All control units of a driverless truck are to be wired on the bench and fitted as one assembly. They shed heat through their flat backs.

- Carrier: an upright steel wall, 8 mm thick, that may take the heat. The free area is 785 mm wide and 358 mm high.
- Two 8 mm pins stand out of the wall 368 mm either side of the middle and 110 mm above it. M6 threads can be placed as needed.
- Units, width × height in mm: 180 × 130, 110 × 130, 130 × 90, two of 64 × 90, 30 × 70, 44 × 120, 190 × 110, 150 × 110 and 100 × 90. Each has flanges 12 mm higher at top and bottom for M4 screws, with 7 mm of thread.
- A 160 × 100 mm circuit board on six M3 standoffs.
- Units weigh 7 kg together. The truck shakes.
- 150 a year.

The units fit in two rows. The tall ones and the power gear fill the lower row with 622 mm of width, the computer, safety unit, router and board the upper one with 600 mm. With flanges the rows need 154 + 134 = 288 mm of height. A plate of 760 × 340 mm holds them, with gaps for leads, inside the free area.

It is 8 mm aluminium 6061-T6, laser-cut, drilled and tapped. The core holes for M4 and M3, 3.3 and 2.5 mm wide, are too narrow for a clean laser cut in this thickness, so they are drilled. Aluminium spreads the heat of the few hot units over the whole face. The plate stays flat, without folds or feet, so that it lies against the steel wall and passes the heat on. Eight M6 screws near its edges draw it down.

The thickness also gives the M4 screws their 7 mm of thread, so no nuts are needed behind. Two 8.5 mm holes go over the wall's pins, and the wired plate hangs there while the screws are set.

The part in CadQuery (millimetres):

```python
"""Electrical plate. z = 0 is the face that carries the units."""

import cadquery as cq

SIDES = (-1, 1)
CLEAR = {3: 3.4, 4: 4.5, 5: 5.5, 6: 6.6, 8: 9, 10: 11, 16: 17.5}  # ISO 273 medium


def grid(dx, dy, x=0, y=0):
    return [(x + i * dx / 2, y + j * dy / 2) for i in SIDES for j in SIDES]


def both(*points):
    """Each point and its twin across the centre line."""
    return [(side * x, y) for side in SIDES for x, y in points]


PLATE_W = 760
PLATE_H = 340
PLATE_T = 8
PLATE_SCREWS, PLATE_PINS = both((368, -60), (368, 158), (110, 158)) + [(-235, -158), (175, -158)], both((368, 110))
GEAR = {
    "Traction controller": ((50, -75), (180, 130, 55)),
    "Steering driver": ((-140, -75), (110, 130, 40)),
    "Converter": ((-285, -55), (130, 90, 40)),
    "Contactor": ((273, -85), (64, 90, 55)),
    "Steering fuse": ((-62, -75), (30, 70, 25)),
    "Main fuse": ((340, -75), (44, 120, 30)),
    "Computer": ((-255, 85), (190, 110, 55)),
    "Safety relay": ((166, 85), (150, 110, 55)),
    "Router": ((300, 75), (100, 90, 35)),
}
CONTACTOR_PITCH = 88
BOARD_AT = (0, 85)
BOARD_SCREWS = grid(150, 90) + [(0, -45), (0, 45)]


def gear_screws(name):
    """The flange holes of a control unit, about its own middle."""
    w, h, _ = GEAR[name][1]
    return [(0, side * (h / 2 + 6)) for side in SIDES] if w < 90 else grid(w - 20, h + 12)


def moved(points, by):
    return [(x + by[0], y + by[1]) for x, y in points]


UNIT_SCREWS = [p for name in GEAR for p in moved(gear_screws(name), GEAR[name][0])] + moved(moved(gear_screws("Contactor"), GEAR["Contactor"][0]), (-CONTACTOR_PITCH, 0))

result = (
    cq.Workplane("XY", origin=(0, 0, -PLATE_T))
    .box(PLATE_W, PLATE_H, PLATE_T, centered=(True, True, False))
    .edges("|Z").fillet(8)
    .faces(">Z").workplane(origin=(0, 0, 0))
    .pushPoints(PLATE_SCREWS).hole(CLEAR[6])
    .pushPoints(PLATE_PINS).hole(8.5)
    .pushPoints(UNIT_SCREWS).hole(4)
    .pushPoints(moved(BOARD_SCREWS, BOARD_AT)).hole(3)
)
```
